A small robot's left forearm is a bar covered by two half shells that meet at x = 2, and this is the outer one, wanted ten times a year and as light as possible, since the shoulder's servo lifts it. In mm from the elbow axis (x outward, y backward, z up), the bar is 16 deep, its outer face is at x = 14, stepping out to 18.2 above z = −24, it ends at z = −61.5 and has a screw hole at (14, 0, −41); on its front a screw head 4.2 wide stands 1.8 proud at (11.1, −8, −51); the wrist motor's lead runs up behind it between x = 2 and 8. The upper arm's outer cheek and cover turn beside the forearm from x = 18.5 outward, their lower end reaching 14.1 from the axis, and when the elbow is folded 135° the upper arm's front edge lies along the forearm, 10.6 in front of the axis, as far as 35 below it.

Weight and the folding elbow decide this shell. The wall is only 1.5 mm, filament-printed in PETG with four perimeters and 30 % infill. PETG bends before it cracks when a thin cover is squeezed.

The front is scooped to 9.7 mm from the axis, 0.9 mm under the upper arm's edge. Above the elbow only a 1.5 mm tongue remains there, to cover the servo. Outside x = 18.1 the shell is cut off on a 45° slope that passes 16.6 mm from the axis, so the turning cheek passes it.

Both ends are left as ribs that sit on the bar and stop the thin wall from rocking. One screw at z = −41 goes through a 7.6 mm boss into the bar's side. A recess at the rear clears the motor's lead.

It prints on its rim with the outside up, and the supports stay inside.

CAD program (build123d, mm):

```python
"""Left forearm outer."""

import functools
import math
from bisect import bisect
from itertools import accumulate
from build123d import *

OUT = (1, 0, 0)
CUT, CLIP = Mode.SUBTRACT, Mode.INTERSECT
STANDING = (Align.CENTER, Align.CENTER, Align.MIN)
PLAY = 0.2  # between the shell and the bar
SEAM = 0.1  # each shell half stands back from its parting plane
SMALL, LARGE = 2.2, 2.9  # thread-forming screws, ISO 7049
CLEAR = {SMALL: 2.5, LARGE: 3.3}
HEAD_ROOM = {SMALL: 4.8, LARGE: 6.2}
FORK_GAP = (-17.6, 18.5)
FORE_LINK_Y = 8
FORE_LINK_X = (-10, 14)
FORE_HEAD_X = 18.2
FORE_HEAD_END = -24
WRIST_X = 2
LID_SCREW_Z = -51
WRIST_LEAD = (6, -27.5)
FORE_ROWS = [(-60, -14, 18, -12, 12, 3.4), (-54, -16.5, 20.5, -14, 14, 3), (-40, -19.3, 23.3, -16, 16, 2.7), (-22, -19.5, 24, -16, 16, 2.7), (-3, -18, 22.5, -15, 15, 3.2), (10, -17.5, 22, -15, 15, 3.4)]
FORE_SCREW_Z, FORE_SCREW_SEAT, FORE_SCOOP_Y, FORE_REAR_TOP = -41, 20, -9.7, -3
FORE_WALL = 1.5
FORE_BOSS_D = 7.6


def block(x, y, z, mode=Mode.ADD):
    """A box between the limits x, y and z."""
    with Locations(tuple(sum(span) / 2 for span in (x, y, z))):
        Box(*(abs(b - a) for a, b in (x, y, z)), mode=mode)


def both(half, middle=0):
    return middle - half, middle + half


def posts(starts, way, d, length, mode=Mode.ADD):
    with Locations(*[Plane(start, z_dir=way) for start in starts]):
        Cylinder(d / 2, length, align=STANDING, mode=mode)


def holes(starts, way, d, depth, lead_in=0):
    posts(starts, way, d, depth, CUT)
    if lead_in:
        with Locations(*[Plane(start, z_dir=way) for start in starts]):
            Cone(d / 2 + lead_in, d / 2, lead_in, align=STANDING, mode=CUT)


def screw_seats(seats, way, size, grip, sunk=12):
    """Clearance holes from the seats along way, counterbored back to the outside."""
    holes(seats, way, CLEAR[size], grip)
    holes(seats, -Vector(way), HEAD_ROOM[size], sunk)


def profile(points, x, mode=Mode.ADD):
    """A prism of the side view (y, z) between the limits x."""
    with BuildSketch(Plane.YZ.offset(x[0])) as side:
        Polygon(*points, align=None)
    extrude(side.sketch, amount=x[1] - x[0], dir=OUT, mode=mode)


@functools.cache
def quarter(n, count=11):
    """Points at even steps on a quarter of the unit superellipse: n = 2 is a circle, 8 nearly a square."""
    fine = [(abs(math.cos(t)) ** (2 / n), math.sin(t) ** (2 / n)) for t in (k * math.pi / 800 for k in range(401))]
    run = [0, *accumulate(math.dist(a, b) for a, b in zip(fine, fine[1:]))]
    spots = [(bisect(run, s := run[-1] * (k + 0.5) / count) - 1, s) for k in range(count)]
    return [tuple(a + (b - a) * (s - run[i]) / (run[i + 1] - run[i]) for a, b in zip(fine[i], fine[i + 1])) for i, s in spots]


def section(z, x0, x1, y0, y1, n, widest):
    ring = [(sx * u, sy * v) for sx, sy in ((1, 1), (-1, 1), (-1, -1), (1, -1)) for u, v in quarter(round(n, 2))[::sx * sy]]
    points = [Vector((x0 + x1 + u * (x1 - x0)) / 2, widest + v * (y1 - widest if v > 0 else widest - y0), z) for u, v in ring[8:] + ring[:8]]
    return Wire([Edge.make_spline(points, periodic=True, parameters=list(range(len(points) + 1)))])


def even(rows, count):
    """Rows at even steps, on curves that pass through the given ones and never overshoot them."""
    steps = [math.hypot(b[0] - a[0], max(abs(v - u) for u, v in zip(a[1:5], b[1:5]))) for a, b in zip(rows, rows[1:])]
    rates = [[(v - u) / h for u, v in zip(a, b)] for a, b, h in zip(rows, rows[1:], steps)]
    slopes = [rates[0], *([2 * p * q / (p + q) if p * q > 0 else 0 for p, q in zip(a, b)] for a, b in zip(rates, rates[1:])), rates[-1]]
    out = []
    for i in range(count):
        s, k = i * sum(steps) / (count - 1), 0
        while k < len(steps) - 1 and s > steps[k]:
            s, k = s - steps[k], k + 1
        t, h = s / steps[k], steps[k]
        out.append([(1 + 2 * t) * (1 - t) ** 2 * a + t * (1 - t) ** 2 * h * p + t * t * (3 - 2 * t) * b + t * t * (t - 1) * h * q for a, b, p, q in zip(rows[k], rows[k + 1], slopes[k], slopes[k + 1])])
    return out


def body(rows, count, widest=0):
    """A smooth solid along z through rows (z, x0, x1, y0, y1, n)."""
    return Solid.make_loft([section(*row, widest) for row in even(rows, count)])


def room(rows, wall, count, widest=0, roofed=True):
    """The hollow that leaves a wall inside body(rows): open below, and above unless it is roofed."""
    fine, inner = even(rows, 400), []
    for row in fine[::7]:
        if not roofed or row[0] < rows[-1][0] - wall - 0.1:
            near = [(other, math.sqrt(wall**2 - (other[0] - row[0]) ** 2)) for other in fine if abs(other[0] - row[0]) < wall]
            inner.append([row[0], *(sign * min(sign * other[i] - reach for other, reach in near) for i, sign in ((1, -1), (2, 1), (3, -1), (4, 1))), row[5]])
    inner[0][0] -= 0.5
    inner[-1][0] += 0 if roofed else 0.5
    return body(inner, count, widest)


@functools.cache
def forearm_shell(way):
    """The outer (way = 1) or the inner half (-1)."""
    gap = FORE_LINK_Y + PLAY

    def reliefs(wall):
        profile([(FORE_SCOOP_Y + wall, 20), (FORE_SCOOP_Y + wall, -34 - wall / 4), (wall - 20, -53 - wall / 4), (-20, 20)], both(30), CUT)  # scooped to pass under the upper arm
        profile([(-30, 20), (-30, -53.5 - wall * math.sqrt(2)), (20, -3.5 - wall * math.sqrt(2)), (20, 20)], (FORK_GAP[way > 0] - way * (0.4 + wall), way * 30), CUT)

    with BuildPart() as hollow:  # the ends are left as ribs that sit on the link
        add(room(FORE_ROWS, FORE_WALL, 14, roofed=False))
        block(both(30), both(30), (FORE_ROWS[0][0] + FORE_WALL, FORE_REAR_TOP - FORE_WALL), CLIP)
        reliefs(FORE_WALL)
        posts([(WRIST_X, 0, FORE_SCREW_Z)], (way, 0, 0), FORE_BOSS_D, 30, CUT)
    with BuildPart() as shell:
        add(body(FORE_ROWS, 14))
        add(hollow.part, mode=CUT)
        block((WRIST_X + way * SEAM, -way * 40), both(30), (-70, 20), CUT)
        reliefs(0)
        profile([(-gap, -10), (gap, -10), (gap, FORE_REAR_TOP), (20, FORE_REAR_TOP), (20, 20), (-gap, 20)], both(30), CUT)  # only a tongue covers the elbow's servo
        block(FORE_LINK_X, both(gap), (-70, 0), CUT)
        block((-13.2, FORE_HEAD_X + PLAY), both(gap), (FORE_HEAD_END - PLAY, 0), CUT)
        block(FORE_LINK_X, (-gap - 2, 0), both(2.5, LID_SCREW_Z), CUT)  # room for the screw heads on the bar's front
        block((WRIST_X, WRIST_LEAD[0] + 2), (0, gap + 4), (WRIST_LEAD[1] - 2, 0), CUT)  # the wrist motor's lead
        screw_seats([(WRIST_X + way * FORE_SCREW_SEAT, 0, FORE_SCREW_Z)], (-way, 0, 0), SMALL, FORE_SCREW_SEAT)
    return shell.part


result = forearm_shell(1)
```
